In a powered hand, the wrist's platform and the fingers' frame must become one stiff chassis. This part is its upper member; a rod 18.5 mm below is the lower one. 150 a year, indoors of the shell, dry.

Both seats are at the same level. Positions from the wrist face, x across, y to the fingers:
- platform: M2.5 threads at (±11, 8.6), 2 mm dowels at (6, 10.3) and (15.2, 10.3)
- frame: M2.5 threads at (0, 64) and (±16.6, 64), a 2 mm dowel at (0, 58.3)
- a circuit board on 1.5 mm spacers, M2 screws at (±16.4, 57.6) and (0, 42)

The wrist's cable rises at x = -4, up to y = 17. Motor leads rise at (±10.5, 26) in 6 mm bushes.

A push on a fingertip presses it lengthwise with 490 N. Part and spacers may take 5 mm of height. Stay between y = 5 and 67.3, where the fingers' knuckle blocks begin, 0.5 mm higher than the seats, and within 22 mm on each side. Inside that width more leads rise at x = ±18.2, near y = 26, and must pass beside the part. Nothing may touch the board from below.

All the interfaces lie in one plane, so it is a flat plate, laser-cut from 7075 aluminium for low mass. Direct stress is small: even with 12 mm lost to openings, 490 N over 23 x 3 mm is 7 MPa.

The thickness comes from the screws. They must lie flush under the board, and an M2.5 countersink is about 1.5 mm deep. A 3 mm plate keeps as much again under the heads, and gives the board's M2 screws enough thread. With the spacers it takes 4.5 mm of height.

Dowels, not screws, fix the position; only the frame's angle about its single dowel is left to the countersunk heads. The dowel holes are reamed to 2.03 mm, so the plate can be lifted off again.

The outline widens from 30 mm at the wrist to 41.2 mm at the frame, where the outer screws sit. A 6 mm slot, open to the edge, lets the wrist's cable up, and two 6 mm holes take the lead bushes.

The front edge lies at y = 67.1, 0.2 mm short of the knuckle blocks: at y = 67.3 there is no gap, and a plate cut 0.1 mm too long would not lie down on its seat. That still leaves 0.3 mm in front of the countersinks.

The model, in OpenSCAD:

```openscad
// Back plate.

$fn = 96;
eps = 0.01;

PITCH = 16.6;
KNUCKLE_Y = 93.5;
PIN_RUN = 2.03;
FRAME_STEP = KNUCKLE_Y - 26.2;
WALLS = [-PITCH, 0, PITCH];  // x of the frame's screws
FRAME_SCREW_Y = 64;
BACK_PLATE = 3;
PLATFORM_SCREWS = [[-11, 8.6], [11, 8.6]];
PLATFORM_DOWELS = [[6, 10.3], [15.2, 10.3]];  // in the back plate
FRAME_DOWELS = [[0, 58.3]];
GROMMET_D = 6;
GROMMETS = [[-10.5, 26], [10.5, 26]];
PLATFORM_DISC = 5;
BOARD_HALF = 20;
BOARD_HOLES = [[-16.4, 57.6], [16.4, 57.6], [0, 42]];

BACK_PLATE_SCREWS = concat(PLATFORM_SCREWS, [for (x = WALLS) [x, FRAME_SCREW_Y]]);
BACK_PLATE_DOWELS = concat(PLATFORM_DOWELS, FRAME_DOWELS);

// Rounds the outer and inner corners of a profile.
module fillet(r) {
    offset(r = r) offset(delta = -r)
        offset(r = -r) offset(delta = r)
            children();
}

module holes(points, d) {
    for (p = points)
        translate(p) circle(d = d);
}

module back_plate_outline() {
    front = FRAME_STEP - 0.2;  // clear of the knuckle blocks, which stand higher than the plate's seat
    half = [
        [15, PLATFORM_DISC + 0.3],
        [17.5, 9],
        [17.5, 32],
        [BOARD_HALF + 0.6, 40],
        [BOARD_HALF + 0.6, front]
    ];
    difference() {
        fillet(1.5)
            polygon(concat(half, [for (i = [len(half) - 1:-1:0]) [-half[i][0], half[i][1]]]));
        translate([-4, 5])  // the wrist cable rises here
            hull()
                for (y = [-9, 9])
                    translate([0, y]) circle(d = 6);
        holes(GROMMETS, GROMMET_D);  // and the inner motors' leads here
    }
}

// A through hole with a 90 degree countersink, down from the origin.
module countersink_hole(r, sink_r, depth) {
    translate([0, 0, -depth - eps])
        cylinder(r = r, h = depth + 2 * eps);
    translate([0, 0, r - sink_r])
        cylinder(r1 = r, r2 = sink_r + eps, h = sink_r - r + eps);
}

difference() {
    linear_extrude(BACK_PLATE)
        difference() {
            back_plate_outline();
            holes(BOARD_HOLES, 2);
            holes(BACK_PLATE_DOWELS, PIN_RUN);
        }
    for (p = BACK_PLATE_SCREWS)
        translate([p[0], p[1], BACK_PLATE])
            countersink_hole(1.35, 2.8, BACK_PLATE);
}
```
